Needed: the fixed hub on which a snow plough's blade turns. It sits on a flat base plate and takes the sideways thrust of the blade.

- Datum: the upright swivel axis. Four M6 screws pass up through the base plate on a 52 mm square.
- The base plate has a 10 mm drain hole on the axis, which must stay open.
- Round the hub turns a 3 mm steel ring with a 90.5 mm bore, 90.36 mm once painted. It must be able to float 0.4 mm or more in every direction, so that its locking pin finds its hole.
- A 1.5 mm spacer lies on the hub, and a cover on that. A 0.5 mm plastic washer lies under the ring and another over it. The ring's height play must be the spacer less both washers, 0.5 mm before paint, and must not change with variation in sheet gauge.
- Sideways load: 1,490 N.
- Wet and salty, with a rubbing rim.
- Quantity: 20,000 a year.

If hub and ring have the same thickness, gauge variation drops out of the play. So the disc is blanked from the ring's own coil, 3 mm S355. It is tumbled and zinc plated rather than painted, because thin plating holds the rim's size and suits a clamped stack.

The diameter is 89.4 mm. In the painted bore that leaves (90.36 − 89.42) / 2 = 0.47 mm of float each way. The lower washer and the height play can lift the ring 1 mm, which leaves 2 mm of the rim to bear on. The thrust is light even there: 1,490 / (89.4 × 2) = 8.3 MPa.

Four 6.6 mm holes on the 52 mm square pass the M6 screws. Their centres lie 36.8 mm out, so 4.6 mm of steel remains to the rim, about one and a half thicknesses, which blanks cleanly. A 40 mm hole in the middle keeps the drain open and saves about 30 g.

The part in CadQuery (millimetres):

```python
"""Small disc."""

import cadquery as cq

M6_HOLE = 6.6
PLATE_T = 3
SMALL_D = 89.4
DISC_PITCH = 52
CENTRE_HOLE = 40
d = SMALL_D
thickness = PLATE_T

result = (
    cq.Workplane("XY")
    .circle(d / 2)
    .extrude(thickness)
    .faces(">Z")
    .workplane(origin=(0, 0, 0))
    .hole(CENTRE_HOLE)
    .faces(">Z")
    .workplane(origin=(0, 0, 0))
    .rarray(DISC_PITCH, DISC_PITCH, 2, 2)
    .hole(M6_HOLE)
)
```
